Task: hold the elbow motor of a desktop robot arm and let its belt be tensioned. Origin: motor axis at mid-travel; +y points to the elbow axis, 64.7 mm away.

- Gearhead: 42 mm round face, 25 mm pilot, four M3 threads on a 35 mm circle at 45°.
- Arm: a flat face with M4 threads at (±26.5, 1.5) and M3 threads at (27, 15) and (−26.5, 15).
- The left M4 screw carries an eccentric bush, 11 mm across and 1.8 mm off centre, which turns to tension the belt. Its middle position is (−24.7, 1.5).
- Motor travel: 0.9 mm each way along y.
- Belt pull: 251 N along +y at peak, and it must not slacken.
- The belt's edge runs 5.75 mm above the arm's face.
- Room: a round wall of radius 37.5 about (−2.5, 11.4) below; a raised boss begins at y 25.7; two posts, 7 mm across, stand at (28.3, 25.8) and (−33, 24.6).
- 100 a year; dry, warm from the motor.

If friction alone held the motor, 251 N could creep it along its slots. So the plate swings on its right M4 screw, in a close 4.1 mm hole, and leans on the bush at the left. The motor sits about midway, so the bush's 1.8 mm throw becomes 0.9 mm at the motor. The pull lies in the belt's tight span, which leaves the motor's pulley 12.7 mm from the axis. When that is the left span, the bush takes most of it: 251 × (26.5 + 12.7) / 51.2 = 192 N.

The bush runs in an 11.1 mm slot open to the plate's edge, which lets it move sideways as it turns. Two M3 slots, square to their lines from the pivot, follow the swing and clamp the plate.

It is laser-cut from 3 mm aluminium 6061-T6; pivot and countersinks are drilled. At the bush, 192 N over 11 × 3 mm gives about 6 MPa. The gearhead's screws are countersunk, because the belt passes 2.75 mm above the plate and 3 mm cap heads would touch it. The lower corners are cut back to clear the round wall throughout the swing.

The part in FreeCAD (millimetres):

```python
"""Motor plate."""

import math
import FreeCAD as App
import Part
from FreeCAD import Vector


def polar(r, angle, centre=(0, 0)):
    return centre[0] + r * math.cos(math.radians(angle)), centre[1] + r * math.sin(math.radians(angle))


def toward(a, b):
    return math.degrees(math.atan2(b[1] - a[1], b[0] - a[0]))


def circle_of(d, count, first=0, centre=(0, 0)):
    """A bolt circle."""
    return [polar(d / 2, first + 360 * k / count, centre) for k in range(count)]


# planetary gearhead
HEAD_CIRCLE, HEAD_SCREW, HEAD_PILOT = 35, 3, 25
CLEAR = {2.5: 2.9, 3: 3.4, 4: 4.5}  # clearance holes
PLAY = 0.1
PLATE_T = 3
SWIVEL_HOLE = 4.1
ELBOW_PLATE_HOLES = [(26.5, 1.5), (-26.5, 1.5), (27, 15), (-26.5, 15)]
MOTOR_PLATE = [(-12, -21.3), (12, -21.3), (30.7, -3), (30.7, 20.5), (-31, 20.5), (-31, -8.5)]
CAM_D = 11
CAM_THROW = 1.8


def hole(spot, d):
    return Part.makeCylinder(d / 2, PLATE_T, Vector(*spot, 0))


def outline(points, radius):
    corners = [Vector(x, y, 0) for x, y in points]
    blank = Part.Face(Part.makePolygon(corners + corners[:1])).extrude(Vector(0, 0, PLATE_T))
    upright = [e for e in blank.Edges if e.BoundBox.ZLength > PLATE_T / 2]
    return blank.makeFillet(radius, upright)


def countersink(spot, d):
    cone = (2.24 * d - CLEAR[d]) / 2
    shank = Part.makeCylinder(CLEAR[d] / 2, PLATE_T - cone, Vector(*spot, 0))
    sink = Part.makeCone(CLEAR[d] / 2, 2.24 * d / 2, cone, Vector(*spot, PLATE_T - cone))
    return shank.fuse(sink)


def slot(spot, d, angle, travel):
    r, h = d / 2, travel / 2
    a, b, c, e = Vector(-h, -r, 0), Vector(h, -r, 0), Vector(h, r, 0), Vector(-h, r, 0)
    wire = Part.Wire([
        Part.LineSegment(a, b).toShape(),
        Part.Arc(b, Vector(h + r, 0, 0), c).toShape(),
        Part.LineSegment(c, e).toShape(),
        Part.Arc(e, Vector(-h - r, 0, 0), a).toShape(),
    ])
    shape = Part.Face(wire).extrude(Vector(0, 0, PLATE_T))
    shape.Placement = App.Placement(Vector(*spot, 0), App.Rotation(Vector(0, 0, 1), angle))
    return shape


def head_seat():
    """Pilot hole and screws of a gearhead, in a plate."""
    screws = circle_of(HEAD_CIRCLE, 4, 45)
    return [hole((0, 0), HEAD_PILOT + 0.2)] + [countersink(spot, HEAD_SCREW) for spot in screws]


def swing_plate(edge, spots, screw):
    """A motor plate, drawn in the middle of its swing."""
    pivot, (x, y), *clamps = spots
    cuts = [slot((x + CAM_THROW - CAM_D / 2, y), CAM_D + PLAY, 0, CAM_D)]
    for spot in clamps:
        travel = 2 * CAM_THROW * math.dist(pivot, spot) / (pivot[0] - x)
        cuts.append(slot(spot, CLEAR[screw], toward(pivot, spot) + 90, travel))
    cuts.append(hole(pivot, SWIVEL_HOLE))
    cuts += head_seat()
    shape = outline(edge, 3)
    for tool in cuts:
        shape = shape.cut(tool)
    return shape.removeSplitter()


plate = swing_plate(MOTOR_PLATE, ELBOW_PLATE_HOLES, 3)

result = plate
Part.show(result)
```
